The arm carries the right-hand side brush of a floor scrubber and lets it follow the floor by its own weight.

All in mm from the pivot, with the arm level; x forward, z up, "out" measured from the fixed hanger's face:
- Pivot hub: steel tube 30 across and 20 long, from 2.5 out; a polymer bush is pressed into each end of its 18 bore.
- Brush motor: centre 272 ahead and 82 out, its mounting face at z -75 and its shaft down; pilot 26, four M5 screws on a 52 circle.
- Swing: from 8 degrees nose-down to 2 degrees nose-up, limited by a fixed 10 mm pin at x 45, z 0.
- For transport a 12 mm peg rises at x 101 until its top is at z -9.5; the arm must then lie level on it.
- A jammed brush pushes 50 N sideways, 444 ahead of the pivot.
- Water and detergent.
- 300 a year.

One piece of 6 mm S235, laser-cut with a single bend, gives an upright plate for the pivot and a shelf for the motor. The shelf is 90 wide, with its top at z -75.

The fixed pin runs in a curved slot 10.3 wide on a radius of 45. The slot's ends set the swing, so the arm needs no separate stops. That slot is also the weakest place: 32 of the plate's 50 depth remain, and the jammed brush bends it with 50 × 399 = 20 N m, or 104 MPa. S235 yields at 235.

The lower edge has a flat ledge at z -9.5 from about x 82 to 120, so the arm rests level on the peg. Ahead of the ledge the plate drops to meet the shelf. The hub's hole is 30.3, for welding, and the arm is powder coated afterwards with the hub's bore plugged, since a coat in there would keep the bushes out.

The model, in build123d:

```python
"""Right brush arm, drawn level. The origin is on the pivot's axis, in the machine's middle plane; y is to the left, so the hanger's face is y = -180 and out is toward -y."""

from math import acos, cos, radians, sin, tan
from build123d import *

X, Y, Z = Vector(1, 0, 0), Vector(0, 1, 0), Vector(0, 0, 1)
BRUSH_Y, BRUSH_R, BRUSH_TILT = 262, 172, 4  # a side brush leans forward, so that only its leading arc sweeps
PLATE = 6
BEND_R = 8
HUB_FLANGE = 2.5
LINK = 200
DECK_PINS = [(414, 168), (414, 224)]
DECK_DROP = 40
DECK_LIFT = 80
HANGER_Y, ARM_REACH, ARM_DROP, ARM_Z, ARM_STOP_R = 174, 272, 205, 124, 45
ARM_PIN = (450, (ARM_REACH + BRUSH_R) * sin(radians(BRUSH_TILT)) + ARM_DROP * cos(radians(BRUSH_TILT)))
ARM_FLOAT, PEG_R, PEG_D = (-4, 6), 60, 12  # the leading bristles can sink by 30; a peg on the deck's lower link lifts the arm
ALONG = {"x": X, "y": Y, "z": Z}


def point(axis, level, u, v):
    """A sketch's point (u, v): (y, z) across x, (x, z) across y, (x, y) across z."""
    return Vector(*{"x": (level, u, v), "y": (u, level, v), "z": (u, v, level)}[axis])


def via(u, v):
    """In an outline: the way between the two neighbours is an arc through this point."""
    return (u, v, "arc")


def polar(r, angle, centre=(0, 0)):
    return (centre[0] + r * cos(radians(angle)), centre[1] + r * sin(radians(angle)))


def ring_of(count, r, start=0, centre=(0, 0)):
    return [polar(r, start + 360 * k / count, centre) for k in range(count)]


def outline(corners, axis="z", level=0):
    """A sketch through corners (u, v) or (u, v, radius)."""
    spots, nodes = [point(axis, level, *c[:2]) for c in corners], []
    for k, (corner, spot) in enumerate(zip(corners, spots)):
        if len(corner) == 2 or corner[2] in (0, "arc"):
            nodes.append((spot, corner[2:] == ("arc",)))
            continue
        a, b = (spots[k - 1] - spot).normalized(), (spots[(k + 1) % len(spots)] - spot).normalized()
        half, r = acos(a.dot(b)) / 2, corner[2]
        nodes += [(spot + a * (r / tan(half)), False), (spot + (a + b).normalized() * (r / sin(half) - r), True), (spot + b * (r / tan(half)), False)]
    edges = []
    for k, (spot, on_arc) in enumerate(nodes):
        after, next_on_arc = nodes[(k + 1) % len(nodes)]
        if on_arc:
            edges.append(Edge.make_three_point_arc(nodes[k - 1][0], spot, after))
        elif not next_on_arc and (after - spot).length > 1e-6:
            edges.append(Edge.make_line(spot, after))
    return Face(Wire(edges))


def folded(line, thickness, radius):
    """The section of a bent sheet: one face follows the line, the other lies to its left."""
    spots = [Vector(*p) for p in line]
    ways = [(b - a).normalized() for a, b in zip(spots, spots[1:])]
    near, far = [], []
    for spot, a, b in zip(spots, [ways[0], *ways], [*ways, ways[-1]]):
        turn, other = a.cross(b).Z, spot + Z.cross(a + b) * (thickness / (1 + a.dot(b)))
        radii = (0, 0) if abs(turn) < 1e-9 else (radius + thickness, radius) if turn > 0 else (radius, radius + thickness)
        near.append((spot.X, spot.Y, radii[0]))
        far.append((other.X, other.Y, radii[1]))
    return near + far[::-1]


def sector(r0, r1, a0, a1, centre=(0, 0), round_ends=False):
    """A piece of a ring; with round ends, a curved slot."""
    mid, tips = (a0 + a1) / 2, [[via(*polar((r1 - r0) / 2, a + turn, polar((r0 + r1) / 2, a, centre)))] * round_ends for a, turn in ((a0, -90), (a1, 90))]
    return [polar(r1, a0, centre), via(*polar(r1, mid, centre)), polar(r1, a1, centre), *tips[1], polar(r0, a1, centre), via(*polar(r0, mid, centre)), polar(r0, a0, centre), *tips[0]]


def pad(axis, start, end, corners, mode=Mode.ADD):
    """Extrudes an outline along an axis."""
    return extrude(outline(corners, axis, start), amount=end - start, dir=ALONG[axis], mode=mode)


def pocket(axis, start, end, corners):
    return pad(axis, start, end, corners, Mode.SUBTRACT)


def boss(axis, start, end, d, *centres, mode=Mode.ADD):
    """Extrudes circles along an axis; without centres, one on the axis."""
    circles = [Face(Wire.make_circle(d / 2, Plane(point(axis, start, *c), z_dir=ALONG[axis]))) for c in centres or [(0, 0)]]
    return extrude(circles, amount=end - start, dir=ALONG[axis], mode=mode)


def holes(axis, start, end, d, *centres):
    return boss(axis, start, end, d, *centres, mode=Mode.SUBTRACT)


side = -1

near, x, shelf = HANGER_Y + PLATE + HUB_FLANGE, ARM_REACH, ARM_Z - ARM_DROP
ledge = DECK_PINS[0][1] + DECK_DROP + (DECK_LIFT - DECK_DROP) * PEG_R / LINK + PEG_D / 2 - ARM_PIN[1]
with BuildPart() as part:
    pad("x", x - 45, x + 45, [(side * u, *rest) for u, *rest in folded([(near, shelf + 26), (near, shelf), (BRUSH_Y + 42, shelf)], PLATE, BEND_R)])
    pad("y", side * near, side * (near + PLATE), [(-24, -24, 20), (62, -24, 6), (80, ledge, 6), (130, ledge, 30), (200, shelf + 22, 20), (x + 45, shelf + 22), (x + 45, -30, 10), (230, -20, 40), (140, 26, 60), (-24, 26, 20)])
    holes("y", -300, 300, 30.3)
    pocket("y", -300, 300, sector(ARM_STOP_R - 5.15, ARM_STOP_R + 5.15, BRUSH_TILT - ARM_FLOAT[1], BRUSH_TILT - ARM_FLOAT[0], round_ends=True))
    holes("z", shelf, shelf + PLATE, 26.3, (x, side * BRUSH_Y))
    holes("z", shelf, shelf + PLATE, 5.5, *ring_of(4, 26, 45, (x, side * BRUSH_Y)))

result = part.part
```
